A steel arch at the back of a robot holds its screen and stop button. This is the arch's left upright. Measure along its axis from where that axis meets the deck.
- It stands on a level deck and leans 3° forward. Its foot isn't fastened there: two bolts hold the lower cross rail to the deck.
- A top rail, 30 mm deep front to back, rests on it at 512 mm, square to the post.
- A lower cross rail, 30 × 20 mm and lying on the deck, butts against its inner side.
- A gusset plate lies flat on its outer side and is held by two M4 screws, 12 and 74 mm up. Their threads are in a bar 20 mm wide and 4 mm thick, which needs a place behind that side.
- Arch and head weigh 6.2 kg. A slap on the stop button adds 100 N downward, 67 mm in front of the post's foot.
- All the post's own joints except the gusset's are permanent. Painted white.

Square steel tube suits every neighbour: flat sides for the rail and gusset, a hollow for the threaded bar, and easy welding. I take 30 × 30 × 2 mm in S235. It matches the 30 mm rails, so the welded faces are almost flush, and its 26 mm inside takes the 20 mm bar.

Strength isn't what sets the size. Even if this post took the whole slap, 100 N × 67 mm / 1,865 mm³ gives 3.6 MPa.

The post is sawn from stock. The foot is cut at 3°, so that it stands flat on the deck while the post leans; the top is cut square for the rail at 512 mm. That avoids wedges or a foot plate.

Two 4.5 mm holes for the M4 screws, at 12 and 74 mm, go through the outer wall only. The inner wall stays whole where the lower rail is welded on.

The model, in OpenSCAD:

```openscad
// Left post.

$fn = 96;

CLEARANCE = 4.5;  // M4
TUBE = 30;
TUBE_WALL = 2;
TUBE_R = 3;
LEAN = 3;
ARCH_H = 552;
TOP_RAIL_H = 40;
GUSSET_POST_Z = [12, 74];
eps = 0.01;

// A rounded rectangle, drawn from start to end.
module pad(size, r, start, end) {
    translate([0, 0, start])
        linear_extrude(height = end - start)
            offset(r = r)
                square([size[0] - 2 * r, size[1] - 2 * r], center = true);
}

module tube(size, start, end) {
    difference() {
        pad(size, TUBE_R, start, end);
        pad([for (s = size) s - 2 * TUBE_WALL], TUBE_R - TUBE_WALL, start - eps, end + eps);
    }
}

foot = 0;

difference() {
    tube([TUBE, TUBE], foot - 5, ARCH_H - TOP_RAIL_H);

    // leaning foot
    translate([0, 0, foot])
        rotate([0, LEAN, 0])
            translate([-TUBE, -TUBE, -TUBE])
                cube([2 * TUBE, 2 * TUBE, TUBE]);

    // gusset screws, through the -y wall
    for (z = GUSSET_POST_Z)
        translate([0, 0, z])
            rotate([90, 0, 0])
                cylinder(d = CLEARANCE, h = TUBE / 2 + eps);
}
```
